Needed: 186,000 a year, 62 to a motor, for a 31 mm stator stack of a two-phase stepper that makes 200 steps a turn. All sizes are from the motor's axis.
- Rotor: 50 teeth, 25.86 mm across, with an air gap of 0.07 mm.
- Outline: no more than 42 mm square, flush with the end caps.
- Four M3 tie screws pass on a 31 mm square.
- The front cap has eight pits, 2 mm across and 0.5 mm deep, for the first sheet's interlocks. They lie 21.8 mm from the axis, 9.5 degrees to each side of the diagonals.
- Eight coils, each wound round its own pole. A coil is 3 mm wide along the radius and 2.8 mm thick on each side of the pole, and its insulation keeps it 1.05 mm off the pole's sides.
- The sheets must hold together as a stack while the bore is honed.
- At 800 rpm the field alternates at 667 Hz.

Fifty rotor teeth give a pitch of 7.2 degrees. Eight poles at 45 degrees are 6.25 pitches apart, so each stands a quarter pitch on from the last, and that makes the 200 steps. Five teeth fit on a pole shoe 7.2 mm wide. Round gullets of 1 mm leave teeth about 0.65 mm wide in the honed bore, 0.4 of the pitch.

The bore is pierced at 25.9 mm and honed to 26 mm in the stack, which takes 0.05 mm a side. A sheet punched at 26 mm would leave nothing for the hone, and the air gap would come out over 0.07 mm.

The sheet is 0.5 mm M400-50A, whose coat insulates each sheet from the next against eddy currents. At 186,000 a year it comes from a progressive die.

The pole is 3 mm wide. The slot runs from 14.4 to 18.6 mm from the axis, 4.2 mm for the 3 mm coil and its walls, and leaves a 2.4 mm yoke. Eight half-sheared pegs, 1.6 mm across and 0.25 mm high, press into the next sheet with 0.02 mm of grip. All 62 sheets are alike, so if they were pressed together in the die, each stack would lock to the next one. The die therefore drops them loose, and a fixture presses 62 at a time into one block. The first sheet's pegs go into the front cap's pits. The pegs sit in the corners beside the 3.4 mm screw holes, where the yoke is widest.

CAD program (FreeCAD, mm):

```python
"""Stator lamination."""

import math
import FreeCAD as App
import Part
from FreeCAD import Vector

FRAME = 42
BOLT_SQUARE = 31
SHEET = 0.5
STACK_CORNER_D, STACK_BLEND = 50, 2
BORE_D, PIERCED_D = 26, 25.9  # honed in the stack, and as punched
POLES, POLE_TEETH, ROTOR_TEETH = 8, 5, 50
POLE_W, SHOE_W, SHOE_BACK, YOKE = 3, 7.2, 14.4, 18.6  # shoe's back and yoke from the axis
GULLET_D, GULLET_SINK = 1, 0.1  # round gaps between the teeth
SLOT_R, TIE_HOLE_D = 0.4, 3.4
LOCK_D, LOCK_H, LOCK_GRIP, LOCK_R, LOCK_SPREAD = 1.6, 0.25, 0.02, 21.8, 9.5  # half-sheared interlocks
POCKET_R = 1.5
Z = Vector(0, 0, 1)


def polar(r, angle):
    return r * math.cos(math.radians(angle)), r * math.sin(math.radians(angle))


POLE_ANGLES = [k * 360 / POLES for k in range(POLES)]
TIE_SPOTS = [(x * BOLT_SQUARE / 2, y * BOLT_SQUARE / 2) for x in (1, -1) for y in (1, -1)]
LOCK_SPOTS = [polar(LOCK_R, a + side * LOCK_SPREAD) for a in POLE_ANGLES[1::2] for side in (-1, 1)]


def upright_edges(shape):
    """The edges through the sheet's thickness, each with its distance from the axis."""
    return [(e, math.hypot(e.CenterOfMass.x, e.CenterOfMass.y))
            for e in shape.Edges if abs(e.CenterOfMass.z - SHEET / 2) < 1e-4]


def winding_slot():
    """The slot between the pole on +x and the next one."""
    flank = [
        Vector(BORE_D / 2 - 1, SHOE_W / 2, 0),
        Vector(SHOE_BACK, SHOE_W / 2, 0),
        Vector(SHOE_BACK, POLE_W / 2, 0),
        Vector(YOKE, POLE_W / 2, 0),
    ]
    corner = Vector(YOKE, YOKE * math.tan(math.pi / POLES), 0)
    turn = App.Rotation(Z, 360 / POLES)
    next_flank = [turn.multVec(Vector(p.x, -p.y, 0)) for p in reversed(flank)]
    points = flank + [corner] + next_flank
    slot = Part.Face(Part.makePolygon(points + points[:1])).extrude(Vector(0, 0, SHEET))
    slot = slot.makeFillet(SLOT_R, [e for e, r in upright_edges(slot) if SHOE_BACK < r < YOKE + 1])
    return slot.makeFillet(POCKET_R, [e for e, r in upright_edges(slot) if r > YOKE + 1])


def stator_slots(bore=BORE_D):
    """The eight winding slots and the toothed bore, as a list of cutters."""
    pitch = 360 / ROTOR_TEETH
    slot = winding_slot()
    cutters = [slot.rotated(Vector(), Z, a) for a in POLE_ANGLES]
    # the bore's seam lies in a slot's mouth, those of the gullets in the bore
    cutters.append(Part.makeCylinder(bore / 2, SHEET).rotated(Vector(), Z, 180 / POLES))
    gullet = Part.makeCylinder(GULLET_D / 2, SHEET, Vector(-(BORE_D / 2 + GULLET_SINK), 0, 0))
    for a in POLE_ANGLES:
        for k in range(POLE_TEETH - 1):
            cutters.append(gullet.rotated(Vector(), Z, 180 + a + (k - (POLE_TEETH - 2) / 2) * pitch))
    return cutters


def stator_outline():
    outline = Part.makeBox(FRAME, FRAME, SHEET, Vector(-FRAME / 2, -FRAME / 2, 0))
    outline = outline.common(Part.makeCylinder(STACK_CORNER_D / 2, SHEET))
    return outline.makeFillet(STACK_BLEND, [e for e, r in upright_edges(outline)])


def interlocks(sheet, spots, size):
    """The sheet with its half-shears: a pit below and a peg above."""
    pegs = [Part.makeCylinder(size / 2, LOCK_H, Vector(x, y, SHEET)) for x, y in spots]
    pits = [Part.makeCylinder((size - LOCK_GRIP) / 2, LOCK_H, Vector(x, y, 0)) for x, y in spots]
    return sheet.multiFuse(pegs).removeSplitter().cut(pits)


tie_holes = [Part.makeCylinder(TIE_HOLE_D / 2, SHEET, Vector(x, y, 0)) for x, y in TIE_SPOTS]
sheet = stator_outline().cut(stator_slots(PIERCED_D) + tie_holes)

result = interlocks(sheet, LOCK_SPOTS, LOCK_D)
Part.show(result)
```
